A camera plate on a quadcopter tilts about its rear edge. This part is screwed under the plate and forms the hinge.

Datum: the hinge axis, midway between two bracket lugs.
- Lugs: inner faces 42 mm apart, each 6 mm wide, with round crowns of 4.5 mm radius about the axis. Their feet lie 4.5 mm below the axis and reach 3 mm inward of the lugs.
- Side rails stand against the lugs' outer faces, 54 mm apart.
- An M3 screw enters from each side along the axis and reaches 6.5 mm past its lug.
- The plate's underside is 10 mm above the axis when level; two M3 screws come down through it.
- Tilt is 0 to 25 degrees. A 10 g landing pulls about 600 N on the hinge.
- The camera is already mounted when the hinge is put together, so the holes should find each other.

40 a year.

The hard part is lining up two hidden holes while holding a loaded camera plate. The bar's upper part therefore extends over both lugs as saddles of 4.6 mm radius. They rest on the 4.5 mm crowns and bring the holes within 0.1 mm of each other.

Between the lugs the bar is 41.8 mm long, 0.1 mm clear at each end, with 0.8 mm lead-in chamfers so that it drops in. It is 8 mm wide and reaches 3.5 mm below the axis. Square lower edges would sweep a 5.3 mm radius and hit the feet 4.5 mm down, so 1.5 mm chamfers bring that under 4.5 mm.

The plate's screws stand 11 mm apart, which keeps them 1.4 mm clear of the blind end holes. Threads and saddles in one small piece call for metal, so it is milled from 6061-T6.

The model, in CadQuery:

```python
"""Pivot bar."""

import cadquery as cq

SIDES = (1, -1)
M3 = 3
M3_CORE = 2.5
THREAD_DEPTH, CORE_DEPTH = 10, 12.5  # blind M3 in the bar's ends
DAMPER_X = 24
LUG_W = 6
LUG_R = 4.5
BAR_W = 8
BAR_UNDER = 3.5
BAR_CHAMFER = 1.5
PIVOT_SCREW_X = 5.5
BAR_PLAY, BAR_LEAD, SADDLE_Z = 0.1, 0.8, 3  # the bar drops between the rear brackets until its saddles sit on their lugs
PIVOT_BAR_L, SADDLE_R = 2 * (DAMPER_X - BAR_PLAY) - LUG_W, LUG_R + BAR_PLAY
TRAY_W = 53
TRAY_Z = 10


def tapped_end(plane):
    """A blind M3 hole into the face that the plane lies on."""
    core = cq.Workplane(plane).circle(M3_CORE / 2).extrude(-CORE_DEPTH)
    return cq.Workplane(plane).circle(M3 / 2).extrude(-THREAD_DEPTH).union(core)


bar = (
    cq.Workplane("XY", origin=(0, 0, -BAR_UNDER))
    .box(PIVOT_BAR_L, BAR_W, TRAY_Z + BAR_UNDER, centered=(True, True, False))
    .edges("|Y and <Z")
    .chamfer(BAR_LEAD)
)
for a in SIDES:  # the long edges clear the brackets' feet
    bar = bar.cut(
        cq.Workplane("YZ")
        .polyline([
            (a * BAR_W / 2, -BAR_UNDER),
            (a * BAR_W / 2, BAR_CHAMFER - BAR_UNDER),
            (a * (BAR_W / 2 - BAR_CHAMFER), -BAR_UNDER),
        ])
        .close()
        .extrude(PIVOT_BAR_L / 2, both=True)
    )

saddles = (
    cq.Workplane("XY", origin=(0, 0, SADDLE_Z))
    .box(TRAY_W, BAR_W, TRAY_Z - SADDLE_Z, centered=(True, True, False))
    .cut(cq.Workplane("YZ").circle(SADDLE_R).extrude(TRAY_W, both=True))
)
bar = bar.union(saddles)

for a in SIDES:
    bar = bar.cut(tapped_end(cq.Plane(origin=(a * PIVOT_BAR_L / 2, 0, 0), xDir=(0, 1, 0), normal=(a, 0, 0))))

result = (
    bar.faces(">Z")
    .workplane(origin=(0, 0, 0))
    .pushPoints([(a * PIVOT_SCREW_X, 0) for a in SIDES])
    .hole(M3)
)
```
